The lid of a waterproof carry case turns 100° on two of these pins, so 40,000 are needed a year. Measured inward from the hinge's outer end, a fixed plastic knuckle fills the first 16.1 mm, and lid and base knuckles then alternate up to 72 mm, all with a 3.2 mm bore. These lengths are taken on the pin's axis: both ends of the row slant by 20°, and the row is shorter on the side away from the case. The pin must stay put in the fixed outer knuckle, let the lid turn freely and not stick out at either end. It is driven in from the outer end, carries up to 65 N across the hinge, and gets wet.

Wet use and a plain round shape suit stainless 304 wire, cut and cold-formed, with one end knurled. At this volume that needs no turning.

The shank is 3 mm, reduced from 3.3 mm wire, and has 0.2 mm of play in the bore, so the lid turns on it. Strength doesn't decide the diameter: even if one joint between knuckles took all 65 N, the shear would be 65 / 7.07 = 9 MPa.

The knurl is rolled to 3.5 mm across its crests, larger than the bore, and bites into the plastic. It is 15 mm long and starts 1 mm deep, so it ends 16 mm from the hinge's outer end, inside the 16.1 mm fixed knuckle, and never touches the lid's. That holds the pin without a head or a clip. The plain end goes in first, and its 0.4 mm chamfer leads it through the row of knuckles. At 70 mm, the pin is 2 mm shorter than the row of knuckles on its axis. The row's ends slant and the pin's are square, so the rim of a 72 mm pin would stick out on one side, by 1.45 × tan 20° = 0.5 mm at the outer end and 1.1 × tan 20° = 0.4 mm at the inner one. The pin is therefore driven in 1 mm deep, with a 3 mm punch that fits the bore. That leaves 1 mm on the axis at the inner end too, so the rim lies 0.5 mm inside at the outer end and 0.6 mm at the inner one, even where the row is shortest.

CAD program (CadQuery, mm):

```python
"""Hinge pin."""

import cadquery as cq

PIN_D = 3
KNURL_D = 3.3  # drawn plain at the wire's size; rolling raises the crests to 3.5
PIN_CHAMFER = 0.4
HINGE_PIN = (70, 15)  # driven in 1 mm deep, as the 72 mm row of knuckles has slanted ends


def pin_section(length, knurl):
    """Half of a pin as (r, z): the knurled end at z = 0, the point at z = length."""
    r, k, c = PIN_D / 2, KNURL_D / 2, PIN_CHAMFER
    return [(0, 0), (k - c / 2, 0), (k, c / 2), (k, knurl), (r, knurl + c), (r, length - c), (r - c, length), (0, length)]


def pin(length, knurl):
    return (
        cq.Workplane("XZ")
        .polyline(pin_section(length, knurl))
        .close()
        .revolve(360, (0, 0), (0, 1))
    )


result = pin(*HINGE_PIN)
```
